The rotor core of a ten-pole motor is built from thin sheets, two packs of 40 mm each. One sheet shape has to serve both.

- Shaft seat 30.05 mm, press fit, with a groove 5 wide and 2 deep along it.
- Ten magnets per pack, each spanning 32 degrees, sit on a radius of 25.7 mm. They are 1.5 mm thick at their edges, and must be placed evenly.
- The second pack's magnets must be offset by 3 degrees from the first's.
- The stator's sheet is stamped from 0.5 mm strip and has a 59 mm bore, whose middle is scrap.
- Peak torque 32 N m; low inertia is wanted.
- 800,000 a year.

At 800,000 a year the sheet itself is the cost. A core 51.4 mm across fits inside the stator's 59 mm bore, so it is punched from that scrap, in the same strip of 0.5 mm M400-50A and the same die.

Ten small ribs, 1.4 wide and 0.8 high, place the magnets with about 0.2 mm on each side. They stay below the magnets' 1.5 mm edges.

A tab in the bore, 4.9 wide and 1.6 high, enters the shaft's groove. It lies 1.5 degrees off a pole. Turn the second pack over and its magnets are offset by 3 degrees, with no second shape. Even without the press fit, 32 N m would load each of 160 tabs with only 14 N.

Ten 6 mm holes save about 0.17 kg per rotor. They lie under the middles of the poles, where the core carries the least flux round the shaft.

The model, in CadQuery:

```python
"""Rotor lamination."""

import cadquery as cq

ROTOR_BORE = 30
TAB_W = 4.9
TAB_H = 1.6
SHEET_T = 0.5
POLES = 10
CORE_D, CORE_HOLE_R, CORE_HOLE_D, MAGNET_RIB, SKEW = 51.4, 20.3, 6, (1.4, 0.8), 3


def make_rotor_lamination():
    """The tab lies half the skew off a pole, so that the second pack, turned over, is offset by the whole."""
    return (
        cq.Workplane("XY")
        .circle(CORE_D / 2)
        .circle(ROTOR_BORE / 2)
        .extrude(SHEET_T)
        .polarArray(CORE_D / 2, SKEW / 2 + 180 / POLES, 360, POLES)
        .rect(2 * MAGNET_RIB[1], MAGNET_RIB[0])
        .extrude(SHEET_T)
        .polarArray(CORE_HOLE_R, SKEW / 2, 360, POLES)
        .circle(CORE_HOLE_D / 2)
        .cutThruAll()
        .pushPoints([(ROTOR_BORE / 2 - TAB_H / 2 + 0.25, 0)])
        .rect(TAB_H + 0.5, TAB_W)
        .extrude(SHEET_T)
    )


result = make_rotor_lamination()
```
